Hoses and rubble must not catch on the upper front edge of a crawler's body. A cover in front of that edge leads them over it. Datum: x from the centreline, y rearward from the auger's axis, z from the floor.

Neighbours:
- two upright cheeks, inner faces at x ±171, from y 380 back to the body's front wall at y 470;
- the body's roof edge at y 470, z 545;
- two lifting arms, 50 mm square, at x ±115, hinged at y 440, z 308; raised, they point forward and 12° upward;
- a 12 mm hose that runs forward from the wall at x 60, z 425, with a nut 27 mm across flats;
- a rubber grommet round that hose, for a 36 mm hole in 4 mm sheet, with a bore of 26 mm;
- a blanked M22 fitting at x −110, z 416.

The cover starts at z 340. Water stands on both sides of it, so it bears no pressure. 30 are needed a year.

With water on both sides, only knocks load this cover, and 4 mm stainless 304 is ample. One laser-cut blank with a single fold does the job: upright at y 380 up to z 458, then leaning back by about 46° to end 4.4 mm short of the roof's edge. It is 342 mm wide, to fit between the cheeks for welding.

The raised arms decide the lower edge. At the cover's face an arm's top reaches 308 + 60 × tan 12° + 25.6 = 346 mm. Two notches, 60 mm wide and open at the bottom, rise to z 356. They leave 10 mm above each arm and 5 mm beside it.

The hose hole is 36 mm, because the nut measures 31.2 mm over its corners and must pass when the hose is changed. The grommet in it keeps the hose off the sheet's edge, and comes out before the nut goes through. The M22 fitting has a 22.4 mm hole.

CAD program (CadQuery, mm):

```python
"""Nose."""

import math

import cadquery as cq

BRASS = 5
ARM_X = 115
ARM_SIZE = 50
SHEET = 4
BODY_Y = (470, 1120)
SPONSON_Z = 340
ROOF_Z = 545
NOSE_Y, NOSE_KNEE, NOSE_W, NOSE_PLUG = 380, 458, 350, (-110, 416)
PLUG_HOLE = 22.4
GROMMET_HOLE = 36
PUMP_UNION = (199, 415)  # the pump's hose fittings on the front wall, outside the cheeks
FRONT_UNIONS = [(-PUMP_UNION[0], PUMP_UNION[1]), PUMP_UNION, (-196, 370), (-25, 300), (25, 300), (196, 370), (60, 425)]  # pump, its drain, auger, lift

NOSE_LINE = [(NOSE_Y, SPONSON_Z), (NOSE_Y, NOSE_KNEE), (BODY_Y[0] - 3.2, ROOF_Z - 3)]

# Folded sheet: the outer face follows the line, and the metal lies behind it
foot, knee, top = NOSE_LINE
lean = math.atan2(top[0] - knee[0], top[1] - knee[1])  # from vertical
inner_knee = (knee[0] + SHEET, knee[1] - SHEET * math.tan(lean / 2))
inner_top = (top[0] + SHEET * math.cos(lean), top[1] - SHEET * math.sin(lean))

nose = (
    cq.Workplane("YZ")
    .polyline([foot, knee, top, inner_top, inner_knee, (foot[0] + SHEET, foot[1])])
    .close()
    .extrude(NOSE_W / 2 - SHEET, both=True)
)
nose = nose.edges("|X").edges(cq.selectors.NearestToPointSelector((0, *knee))).fillet(BRASS + SHEET)
nose = nose.edges("|X").edges(cq.selectors.NearestToPointSelector((0, *inner_knee))).fillet(BRASS)

front = cq.Workplane("XZ", origin=(0, NOSE_Y, 0))
arm_room = (
    front.pushPoints([(-ARM_X, SPONSON_Z), (ARM_X, SPONSON_Z)])
    .rect(ARM_SIZE + 10, 32)  # room for the raised arms
    .extrude(-SHEET)
    .edges("|Y")
    .fillet(6)
)
holes = (
    front.moveTo(*NOSE_PLUG)
    .circle(PLUG_HOLE / 2)
    .moveTo(*FRONT_UNIONS[-1])
    .circle(GROMMET_HOLE / 2)
    .extrude(-SHEET)
)

result = nose.cut(arm_room).cut(holes)
```
